Two batteries of 14.5 kg stand in line on a sliding tray in a robotic wheelchair, and one strap across both keeps them down over bumps that may throw them up with their own weight. The tray offers an M6 nut in a flange at its front and, 415 mm behind that, a 2 mm wall with a slot 31 mm wide and 17 mm high; the strap's underside runs 4 mm above the batteries, over foam pads. Their terminals leave 113 mm of width free, batteries are changed by one person with few tools, and one strap is needed a year.

One screw and one hook make the change quick, but the strap then spans 416 mm with nothing in between. Two loads of 142 N bend it with about 16 N m. A flat strip of 30 × 2 mm would see 800 MPa. An aluminium channel of the same width and wall, with 15 mm flanges, sees about 73 MPa, so the shape does the work.

The flanges point up. That leaves a flat underside for the foam and puts the screw head down between them. The 30 × 15 mm section passes through the slot with 1 mm to spare in width and 2 mm in height.

The extruded 6063-T6 section is sawn to 437 mm, so that its tail reaches 8 mm beyond the rear wall: enough to hook, short enough to draw out. A single 6.6 mm hole, 12 mm from the front end, is all the machining.

The model, in OpenSCAD:

```openscad
// Battery strap.

$fn = 96;

CLEAR_M6 = 6.6;
STOUT = 2;
BATTERY = [197, 165, 170];
BATTERY_X0 = 114;
TRAY_PLAY = 1.5;
TRAY_FLANGE = 28;
// a channel over both batteries, hooked in the tray's rear wall
STRAP = [30, 15];
STRAP_HOOK = 8;

TRAY_X0 = BATTERY_X0 - TRAY_PLAY - STOUT;
TRAY_X1 = BATTERY_X0 + 2 * BATTERY[0] + TRAY_PLAY + STOUT;
STRAP_X0 = TRAY_X0 - TRAY_FLANGE;
STRAP_SCREW_X = TRAY_X0 - TRAY_FLANGE / 2 - STOUT;
STRAP_L = TRAY_X1 + STRAP_HOOK - STRAP_X0;

eps = 0.01;

module strap_section() {
    half = STRAP[0] / 2;
    polygon([
        [half, 0], [half, STRAP[1]], [half - STOUT, STRAP[1]], [half - STOUT, STOUT],
        [STOUT - half, STOUT], [STOUT - half, STRAP[1]], [-half, STRAP[1]], [-half, 0]
    ]);
}

difference() {
    linear_extrude(STRAP_L) strap_section();

    // screw hole through the web
    translate([0, -eps, STRAP_SCREW_X - STRAP_X0])
        rotate([-90, 0, 0])
            cylinder(d = CLEAR_M6, h = STOUT + 2 + eps);
}
```
